- Job: holds the two actuators that swing an exoskeleton's legs sideways, side by side behind the pelvis.
- Datum: midway between the two hip pivots; x sideways, z up.
- Actuators: axes at x ±76, z 115. Each has a 75.96 mm pilot, 2 mm high, a flange of 108 mm, and six M4 threads on a 101 mm circle, one straight below the axis. Their outputs pass forward through this part.
- Pelvis beam, reached through the foot of the spine: four M8 screws at x ±48, z ±13.
- Spine: two M6 screws at x 0, z 85 and 145. Spine and actuators bear on opposite faces.
- Load: 150 N·m peak from each actuator, and up to 2.9 kN from its push rod, 20 mm ahead of the actuator's face. At that force the rod's line passes 189 mm from the datum.
- Indoors; two a year.

Everything mates on two parallel faces, so one flat plate does the job. I mill it from 6061-T6 plate, 8 mm thick when finished; two a year justify no tooling.

Each actuator gets a 76 mm bore, which leaves 0.04 mm on its pilot, with clearance holes for the six screws. The rim has a radius of 56 mm, 2 mm beyond the actuator's flange.

One plate for both actuators keeps their axes 152 mm apart without adjustment. When both legs push the same way, up to 2 × 2.9 kN × 189 mm = 1.1 kN·m goes into the frame. The two M6 screws hold the plate to the spine between the motors, but the load passes on to the beam only at the foot, where the four M8 screws sit low down at 96 mm spacing.

Those four screws alone can't hold it. At 17 kN each, about what 6061 stands under their heads, and a friction of 0.15, they grip 4 × 17 kN × 0.15 × 50 mm = 0.51 kN·m, less than half; beyond that the foot would slide in the screws' clearance. So two dowels of 8 × 40 at x ±48, z 0 tie the plate to the beam. Their holes are reamed to 8 H7 with plate, spine and beam screwed together, through the first two and 12 mm into the beam; I ask the designers of spine and beam to keep these places free and to leave the holes to assembly. Even without the screws' grip each dowel bears less than 12 kN, under 190 MPa on the plate's 8 × 8 mm, and 6061-T6 yields at 276.

The outline narrows from the actuators to the foot in hollow curves of 30 mm radius, so there is no sharp inside corner. A slot of 90 × 30 mm between the foot screws and the actuators removes metal.

CAD program (CadQuery, mm):

```python
"""Abduction bracket."""

from math import asin, atan2, cos, hypot, radians, sin
import cadquery as cq

PIVOT_X = 110
LEAD = 0.5                                 # lead-in chamfer
CLEAR = {3: 3.4, 4: 4.5, 5: 5.5, 6: 6.6, 8: 9}
PILOT_R = 38
PLATE = 8


def polar(r, angle, centre=(0, 0)):
    return (centre[0] + r * cos(radians(angle)), centre[1] + r * sin(radians(angle)))


def ring(r, count, start=0, centre=(0, 0)):
    return [polar(r, start + 360 * k / count, centre) for k in range(count)]


def grid(us, vs):
    return [(u, v) for u in us for v in vs]


MOUNT_HOLES = ring(50.5, 6)
BRACKET_R = 56
ABDUCTOR = (-34, 115)
BEAM_R = 25
SPINE_FOOT_W = 120
BEAM_HOLES, SPINE_BRACKET_HOLES = grid((-48, 48), (-13, 13)), grid((0,), (85, 145))
BEAM_DOWELS, PIN_D = grid((-48, 48), (0,)), 8  # reamed H7 together with spine and beam; the dowels keep the foot from sliding


def outline(workplane, *circles):
    """The wire of a belt that runs counter-clockwise round circles (u, v, r); a negative r is a hollow curve."""
    tangents = []
    for (u0, v0, r0), (u1, v1, r1) in zip(circles, circles[1:] + circles[:1]):
        way = atan2(v1 - v0, u1 - u0) - asin((r1 - r0) / hypot(u1 - u0, v1 - v0))
        tangents.append(((u0 + r0 * sin(way), v0 - r0 * cos(way)), (u1 + r1 * sin(way), v1 - r1 * cos(way))))
    belt = workplane.moveTo(*tangents[0][0])
    for (_, b), (c, _) in zip(tangents, tangents[1:] + tangents[:1]):
        belt = belt.lineTo(*b).tangentArcPoint(c, relative=False)
    return belt.close()


x, z, foot = PIVOT_X + ABDUCTOR[0], ABDUCTOR[1], SPINE_FOOT_W / 2 - 6
seats = [(x, z), (-x, z)]

bracket = outline(
    cq.Workplane("XZ", origin=(0, -PLATE / 2, 0)),
    (-foot, -BEAM_R + 6, 6),
    (foot, -BEAM_R + 6, 6),
    (foot + 36, 22, -30),
    (x, z, BRACKET_R),
    (-x, z, BRACKET_R),
    (-foot - 36, 22, -30),
).extrude(-PLATE)

# A fitting hole through the plate for each actuator, led in from both faces.
bracket = (
    bracket.pushPoints(seats).circle(PILOT_R).cutThruAll()
    .edges("%CIRCLE").filter(lambda e: abs(e.radius() - PILOT_R) < 1e-4)
    .chamfer(LEAD)
)

bracket = (
    bracket
    .pushPoints([(u0 + v, v0 - u) for u0, v0 in seats for u, v in MOUNT_HOLES]).circle(CLEAR[4] / 2).cutThruAll()
    .pushPoints([(0, 42)]).slot2D(90, 30).cutThruAll()
    .pushPoints(BEAM_HOLES).circle(CLEAR[8] / 2).cutThruAll()
    .pushPoints(BEAM_DOWELS).circle(PIN_D / 2).cutThruAll()
    .pushPoints(SPINE_BRACKET_HOLES).circle(CLEAR[6] / 2).cutThruAll()
)

result = bracket
```
